- Sits at the rear mouth of a robot's hollow upper arm. It leads the torch hose in, and grips the wrist's wiring where that enters.
- Datum: the rear boss face of the gear cover, on the roll axis; plus is forward, into the arm.
- Cover: boss 88 across, bore 68, four M3 threads on a 78 circle at 45°.
- A liner tube, 53 outside and 50 inside, ends at +12. It turns ±200°, needs centring, and grows rearward by up to 9 mm with damp and heat.
- The roll shaft, bore 68, turns from +21 on. A 0.5 mm polyamide glide film lines it, which leaves 67 clear.
- Hoses up to 45 across are pushed through from behind, and rub.
- Four wire strands, 5 across, pass forward outside the liner. Each has a split rubber grommet for an 8 mm hole, 13 long. Their plugs are already on, so they cannot be threaded through holes.
- 1,500 a year.

Hose and liner both rub here, so the guard is acetal, turned from tube and then drilled and slit.

A 67.8 mm spigot centres it in the cover. The 50 mm bore matches the liner, with a 1.5 mm radius at the mouth where the hose enters.

Forward of that a thin sleeve, 53.6 inside, surrounds the liner's end. It runs to +18, so the liner stands 6 mm inside it, and its floor at +2 leaves 10 mm for the 9 mm of growth. It ends 3 mm before the turning shaft. At 56.6 outside it leaves 5.7 mm to the 68 bore, just enough for a 5 mm strand; that puts the four holes on a 31 mm radius. The strands then reach out to 33.5 mm, where they just touch the film in the shaft and can glide on it.

The flange is 14 mm thick: 13 for the grommets and 1 for a floor that stops them. From each hole a 6 mm slit runs out through the rim, so a strand with its plug on slips in sideways.

The part in CadQuery (millimetres):

```python
"""Bore guard."""

import math
import cadquery as cq

CLEARANCE = {3: 3.4}
COUNTERBORE = {3: 6}
LEAD_IN = 0.5


def polar(radius, angle):
    return radius * math.cos(math.radians(angle)), radius * math.sin(math.radians(angle))


CABLE_BORE = 50  # clear through axes 4 and 6, for torch cables up to 45 across
ROLL_BORE = 68
GUARD_PCD = 78
LINER_WALL = 1.5
LINER_D = CABLE_BORE + round(2 * LINER_WALL)
STRAND_D, STRAND_HOLE, STRAND_RADIUS, STRAND_STEP, GROMMET_L = 5, 8, 31, 25, 13
GUARD_STRAND_SPOTS = [polar(STRAND_RADIUS, (k - 1.5) * STRAND_STEP + 90) for k in range(4)]
GUARD_SLEEVE_L = 18
GUARD_START = -GROMMET_L - 1
GUARD_D = 88
SPIGOT_L = 3
MOUTH = 1.5  # radius on which the bore flares at the start
GUARD_FACE = cq.Plane(origin=(0, 0, GUARD_START), xDir=(1, 0, 0), normal=(0, 0, -1))

bore_r = CABLE_BORE / 2
liner_r = (LINER_D + 0.6) / 2
sleeve_r = (LINER_D + 3.6) / 2
spigot_r = (ROLL_BORE - 0.2) / 2
guard_r = GUARD_D / 2

# the turned body, with a lead-in on each edge that stands out
guard = (
    cq.Workplane("XZ")
    .moveTo(bore_r, GUARD_START + MOUTH)
    .lineTo(bore_r, 2 - LEAD_IN)
    .lineTo(bore_r + LEAD_IN, 2)
    .lineTo(liner_r, 2)
    .lineTo(liner_r, GUARD_SLEEVE_L - LEAD_IN)
    .lineTo(liner_r + LEAD_IN, GUARD_SLEEVE_L)
    .lineTo(sleeve_r - LEAD_IN, GUARD_SLEEVE_L)
    .lineTo(sleeve_r, GUARD_SLEEVE_L - LEAD_IN)
    .lineTo(sleeve_r, SPIGOT_L)
    .lineTo(spigot_r - LEAD_IN, SPIGOT_L)
    .lineTo(spigot_r, SPIGOT_L - LEAD_IN)
    .lineTo(spigot_r, 0)
    .lineTo(guard_r - LEAD_IN, 0)
    .lineTo(guard_r, -LEAD_IN)
    .lineTo(guard_r, GUARD_START + LEAD_IN)
    .lineTo(guard_r - LEAD_IN, GUARD_START)
    .lineTo(bore_r + MOUTH, GUARD_START)
    .tangentArcPoint((bore_r, GUARD_START + MOUTH), relative=False)
    .close()
    .revolve(360, (0, 0, 0), (0, 1, 0))
)

# screw holes, sunk from the front face
guard = (
    guard.copyWorkplane(cq.Workplane(GUARD_FACE))
    .polarArray(GUARD_PCD / 2, 45, 360, 4)
    .cboreHole(CLEARANCE[3], COUNTERBORE[3], 9.5)
)

# blind strand holes with a drill point
strand_drill = (
    cq.Workplane("XZ")
    .polyline([
        (0, GUARD_START),
        (STRAND_HOLE / 2, GUARD_START),
        (STRAND_HOLE / 2, GUARD_START + GROMMET_L),
        (0, GUARD_START + GROMMET_L + STRAND_HOLE / 2 / math.tan(math.radians(70))),
    ])
    .close()
    .revolve(360, (0, 0, 0), (0, 1, 0))
)
for x, y in GUARD_STRAND_SPOTS:
    guard = guard.cut(strand_drill.translate((x, y, 0)))

# a round-ended slit from each strand hole out through the rim
slits = (
    cq.Workplane("XY", origin=(0, 0, GUARD_START - 1))
    .pushPoints([(x, y + 12) for x, y in GUARD_STRAND_SPOTS])
    .slot2D(24 + STRAND_D, STRAND_D + 1, 90)
    .extrude(SPIGOT_L - GUARD_START + 0.5 + 1)
)
result = guard.cut(slits)
```
